- A hollow shaft that takes a robot's fourth-axis drive from a belt pulley at the rear of the forearm to a reducer at its front.
- Datum: the shaft's rear end.
- Pulley: bore of 39 mm from 0 to 28; a bearing carries it just behind the datum.
- Reducer: a splined socket from 711 to 745, with 37 teeth of module 1 and a 25° pressure angle. Its teeth reach in to 35 mm diameter. The shaft must find it unseen, from the rear.
- Inside runs another shaft. It is steadied by a bush of 29.96 mm outside diameter, 20 mm long, from 326 to 346, which has to be fixed in this one.
- Outside is a fixed guard with a bore of 50 mm.
- Peak torque 24 N m; speed up to 3,100 rpm, with frequent reversals.
- Number: 800 a year.

Torque is no problem here: at the thinnest place, the 34.3 mm neck behind the spline, 24 N m gives 7 MPa. Whirling and the room inside decide the size. Drawn tube of 40 x 5 mm takes the bush in its 30 mm bore, once that is honed, and clears the guard by 5 mm. Drawing holds the bore only to some 0.15 mm either way, and the bush has 0.04 mm of room, so the tube is ordered with its bore a little under size and honed to 30 H8. Over 750 mm its own first whirl is at 1.57 x 63.9 / 0.75² = 178 Hz, or 10,700 rpm. The inner shaft's weight lowers that, but the margin is ample.

The rear seat is turned to 39.09 mm for a shrink fit in the pulley, and the step to 40 mm stops it at the right depth. At the front a spline is hobbed, with 0.03 mm of play and a tapered tip that finds the socket. The neck lets the hob run out.

A 3 mm hole over the bush's middle lets adhesive in. The bush goes in from the front, because the shrink fit closes the rear end of the bore by about 0.06 mm. 42CrMo4 gives the spline's flanks strength against the reversals without hardening.

The model, in CadQuery:

```python
"""A4 tube. z runs forward along its axis; the datum, its rear end, is at z = -76."""

import math
import cadquery as cq

LEAD_IN = 0.5  # chamfer of turned edges and of seats
SPLINE_ANGLE, SPLINE_PLAY, HOB_RUN_OUT = 25, 0.03, 12

d, bore, module, teeth = 40, 30, 1, 37
seat = (-76, -48)  # in its hub
splined = (634, 667)
shrink = 0.09  # over the hub's bore
steady = (250, 20)  # place and length of the bush in its bore

major = module * (teeth + 2)
root = module * (teeth - 2.5)


def polar(radius, angle):
    return radius * math.cos(angle), radius * math.sin(angle)


def involute(angle):
    return math.tan(angle) - angle


def flanks(low, high, play):
    """Three points on each flank in turn, between these diameters; a gap lies toward +x."""
    pitch, angle = module * teeth, math.radians(SPLINE_ANGLE)
    base, gap = pitch * math.cos(angle), (math.pi * module / 2 + play) / pitch - involute(angle)
    side = [(x / 2, gap + involute(math.acos(min(base / x, 1)))) for x in (low, (low + high) / 2, high)]
    result = []
    for k in range(teeth):
        turn = 2 * math.pi * k / teeth
        result.append([polar(r, turn - a) for r, a in reversed(side)])
        result.append([polar(r, turn + a) for r, a in side])
    return result


# A neck lets the hob run out, and the tip tapers, so that it finds its socket unseen.
(start, end), neck, tip = splined, root - 0.2, root - 0.6
seat_d = d - 1 + shrink
profile = [
    (bore / 2 + LEAD_IN, seat[0]),
    (seat_d / 2 - LEAD_IN, seat[0]),
    (seat_d / 2, seat[0] + LEAD_IN),
    (seat_d / 2, seat[1]),
    (d / 2, seat[1]),
    (d / 2, start - HOB_RUN_OUT - (d - neck) / 2),
    (neck / 2, start - HOB_RUN_OUT),
    (neck / 2, start - (major - neck) / 2),
    (major / 2, start),
    (major / 2, end - (major - tip)),
    (tip / 2, end),
    (bore / 2 + LEAD_IN, end),
    (bore / 2, end - LEAD_IN),
    (bore / 2, seat[0] + LEAD_IN),
]
shaft = cq.Workplane("XZ").polyline(profile).close().revolve(360, (0, 0, 0), (0, 1, 0))

# The gaps of the spline, cut from the neck to the tip
hob_start = start - HOB_RUN_OUT / 2
first, *others = flanks(root, major + 0.2, SPLINE_PLAY)
gaps = (
    cq.Workplane("XY", origin=(0, 0, hob_start))
    .circle(d)
    .moveTo(*first[0])
    .threePointArc(first[1], first[2])
)
for a, b, c in others:
    gaps = gaps.lineTo(*a).threePointArc(b, c)
shaft = shaft.cut(gaps.close().extrude(end - hob_start))

# Glue hole, through one wall into the middle of the bush
glue_hole = (
    cq.Workplane("XZ", origin=(0, d / 2, steady[0] + steady[1] / 2))
    .circle(3 / 2)
    .extrude((d - bore) / 2 + 0.2)
)

result = shaft.cut(glue_hole)
```
